Behind a window in a cabinet door, this part holds the compressed-air filter and regulator so that the operator can reach them from outside. Datum: centre of its back wall, seen from the front.

- It is welded to the rear of the door's sheet, round a 280 × 324 mm window on the same centre.
- The air unit is fixed from behind by two M4 screws at (1, 0) and (71, 0). Its gauge stands 82 mm off the back wall and must stay behind the door's sheet.
- A shelf for two pressure switches is welded across at y = 66.
- Tubes leave through rubber grommets for 14 mm holes in a 1.5 mm panel, at (125, −90) and (60, 130).
- A tank starts 123 mm behind the door's sheet.
- The equipment weighs about 1.2 kg. Dust and oil mist.
- Make 1,000 a year.

The grommets want a 1.5 mm panel, and 1.2 kg asks for no more, so the tray is laser-cut from 1.5 mm DC01 and bent up on four sides.

It measures 286 × 330 mm outside. Its inner faces then lie 1.5 mm behind the window's edge all round, and the weld stays out of sight. The depth is 100 mm. That leaves 98.5 mm inside, so the 82 mm gauge stands 16.5 mm behind the sheet, and more than 20 mm remains before the tank.

The side walls stop 1 mm short of the neighbouring bends, so the blank is a plain cross and all four walls can be folded. The price is a slit at each corner, 3.5 mm wide over the full 100 mm of depth. Left open, the slits would let dust and oil mist into the cabinet, where the robot's controller stands. So after welding and painting, all four are closed from behind with a bead of oil-resistant sealant that laps 5 mm onto each wall and runs from the door's sheet onto the back wall. Masking tape inside the corner backs the bead, and is pulled off once it has cured. The rim that butts on the door has its edges broken by 0.3 mm. The back carries only the two screw holes and two grommet holes.

The part in build123d (millimetres):

```python
"""Air tray."""

import math
from build123d import *

SHEET_EDGE = 0.3
OPENING = 100
SHEET_T = 1.5
WINDOW = (280, 324)
TRAY_DEPTH = 100
AIR_UNIT_AT, AIR_UNIT_SCREWS, TRAY_HOLES = (36, 0), 70, ((125, -90), (60, 130))
CLEAR = {2.5: 2.9, 3: 3.4, 4: 4.5, 5: 5.5, 6: 6.6, 8: 9, 10: 11}


def drills(table):
    """What the rows of a hole table take away."""
    tools = []
    for h in table:
        r, over = h.d / 2, 0.01 if h.sink else 0.3
        if h.tap:
            side = [(h.tap / 2, over), (h.tap / 2, -h.tap_depth), (r, -h.tap_depth), (r, -h.depth)]
        elif h.sink:
            side = [(h.sink / 2, over), (h.sink / 2, 0), (r, r - h.sink / 2), (r, -h.depth)]
        elif h.ream:
            side = [(h.ream / 2, over), (h.ream / 2, 0.5 - h.depth), (r, 0.5 - h.depth), (r, -h.depth)]
        else:
            side = [(r, over), (r, -h.depth)]
        tools.append(Solid.revolve(section([(0, over), *side, (0, -h.depth - 0.6 * r)]), 360, Axis.Z).moved(h.at))
    return tools


def broken(profile):
    """A profile of (r, z) or (r, z, chamfer), with its chamfers cut."""
    points = []
    for k, p in enumerate(profile):
        if len(p) == 2:
            points.append(p)
            continue
        for q in (profile[k - 1], profile[(k + 1) % len(profile)]):
            share = p[2] / math.dist(p[:2], q[:2])
            points.append((p[0] + (q[0] - p[0]) * share, p[1] + (q[1] - p[1]) * share))
    return points


def section(profile):
    """The half section of a round piece, on the XZ plane."""
    return Face(Wire.make_polygon([(r, 0, z) for r, z in broken(profile)]))


def opening_edges(faces):
    return [e for face in faces for wire in face.inner_wires() if wire.length > OPENING for e in wire.edges()]


GROMMET_HOLE = 14


def pair(x, y, span, d):
    return [(x - span / 2, y, d), (x + span / 2, y, d)]


def cut_outs(cuts):
    with BuildSketch() as holes:
        for x, y, *size in cuts:
            with Locations((x, y)):
                Circle(size[0] / 2) if len(size) == 1 else RectangleRounded(*(*size, 2)[:3])
    return holes.sketch


def bent(path, t, r):
    """The section of a strip whose outside runs along the path, turning left."""
    points = [Vector(p) for p in path]
    lefts = [Vector(0, 0, 1).cross((b - a).normalized()) for a, b in zip(points, points[1:])]
    inside = [p + (a + b) * (t / (1 + a.dot(b))) for p, a, b in zip(points, lefts[:1] + lefts, lefts + lefts[-1:])]
    with BuildSketch() as strip:
        with BuildLine():
            FilletPolyline(*points, radius=r + t)
            FilletPolyline(*inside, radius=r)
            Line(points[0], inside[0])
            Line(points[-1], inside[-1])
        make_face()
    return strip.sketch


CORNER_RELIEF = 1  # between the end of a pan's flange and the bend of the next


def pan(width, height, depth, cuts, holes=()):
    """A tray bent from one sheet. Its floor's outside lies on z = 0, and its flanges stand toward -z."""
    setback = 2 * (2 * SHEET_T + CORNER_RELIEF)
    with BuildPart() as tray:
        for across, along, turn in ((width, height, 0), (height, width, 90)):
            u = bent([(across / 2, -depth), (across / 2, 0), (-across / 2, 0), (-across / 2, -depth)], SHEET_T, SHEET_T)
            extrude(u.moved(Rot(0, 0, turn) * Rot(90, 0, 0)), amount=(along - setback) / 2, both=True)
        extrude(cut_outs(cuts), amount=SHEET_T + 1, both=True, mode=Mode.SUBTRACT)
        rims = [e for e in tray.edges().group_by(Axis.Z)[0] if e.length > depth]
        chamfer(rims + opening_edges(tray.faces()), SHEET_EDGE)
        if holes:
            add(drills(holes), mode=Mode.SUBTRACT)
    return tray.part


TRAY = (WINDOW[0] + 6, WINDOW[1] + 6, TRAY_DEPTH)
TRAY_CUTS = [*((-x, y, GROMMET_HOLE) for x, y in TRAY_HOLES), *pair(-AIR_UNIT_AT[0], AIR_UNIT_AT[1], AIR_UNIT_SCREWS, CLEAR[4])]  # from behind

result = pan(*TRAY, TRAY_CUTS)  # its four corner slits are sealed from behind after painting
```
